The front of our profiler's head is a painted ABS cover, and we want a separate smooth plate on it as the field for the machine's name.

The cover's front is straight from side to side and bowed from top to bottom, with a radius of 1750 mm, bulging toward the operator. Its foremost point is 155 mm above the head's datum. A raised bead frames the field: its foot lies 51.2 mm to either side of the middle, and at 264 mm height across the top. At the bottom, the front starts to curve away under the head at about 40 mm. The plate should fill this field with an even gap at the bead.

It is glued on, with a film of about 0.05 mm, and nothing may show from the front. The ends must not lift over the years. It carries no load except a hand wiping it with isopropanol, at 10–35 °C. 120 machines a year, one plate each; no budget for a press tool.

With no press tool and 120 pieces a year, I cut the plate by laser from 0.8 mm sheet of 5052-H32 and roll it to the cover's bow. It is then painted dark grey.

Rolling matters although the bow is slight: over the plate's height it amounts to 217² / (8 x 1750) = 3.4 mm. A flat sheet pressed to that curve would see only 70,000 x 0.8 / (2 x 1750) = 16 MPa. It would stay elastic and pull at the glue along its top and bottom edges for good. Rolled to 1750.05 mm inside, the cover's radius plus the glue film, it lies without tension.

The plate is 98 mm wide and reaches from 45 to 262 mm, so it is 217 mm high. This leaves a gap of about 2.2 mm to the bead's foot at the sides and top, and keeps the lower edge about 5 mm above the point where the cover curves away. The corners have a 3 mm radius, so a wiping cloth doesn't catch. There are no holes, as glue alone holds it.

The model, in FreeCAD:

```python
"""Nameplate."""

import FreeCAD as App
import Part
from FreeCAD import Vector

FAR = 700  # beyond every piece
GLUE_LINE = 0.05
COVER_HALF = 132
COVER_NOSE, COVER_FACE_R = (-82, 155), 1750  # foremost point of the bowed front
NAMEPLATE_HALF, NAMEPLATE_Z, NAMEPLATE_T, NAMEPLATE_R = 49, (45, 262), 0.8, 3


def bow(inset):
    """All that lies behind the bowed front."""
    y, z = COVER_NOSE
    axis_start = Vector(-COVER_HALF, y + COVER_FACE_R, z)
    return Part.makeCylinder(COVER_FACE_R - inset, 2 * COVER_HALF, axis_start, Vector(1, 0, 0))


z0, z1 = NAMEPLATE_Z
plate = Part.makeBox(2 * NAMEPLATE_HALF, FAR, z1 - z0, Vector(-NAMEPLATE_HALF, -FAR, z0))
plate = plate.makeFillet(NAMEPLATE_R, [e for e in plate.Edges if e.BoundBox.YLength > FAR / 2])
plate = plate.common(bow(-GLUE_LINE - NAMEPLATE_T))
plate = plate.cut(bow(-GLUE_LINE))

result = plate
Part.show(result)
```
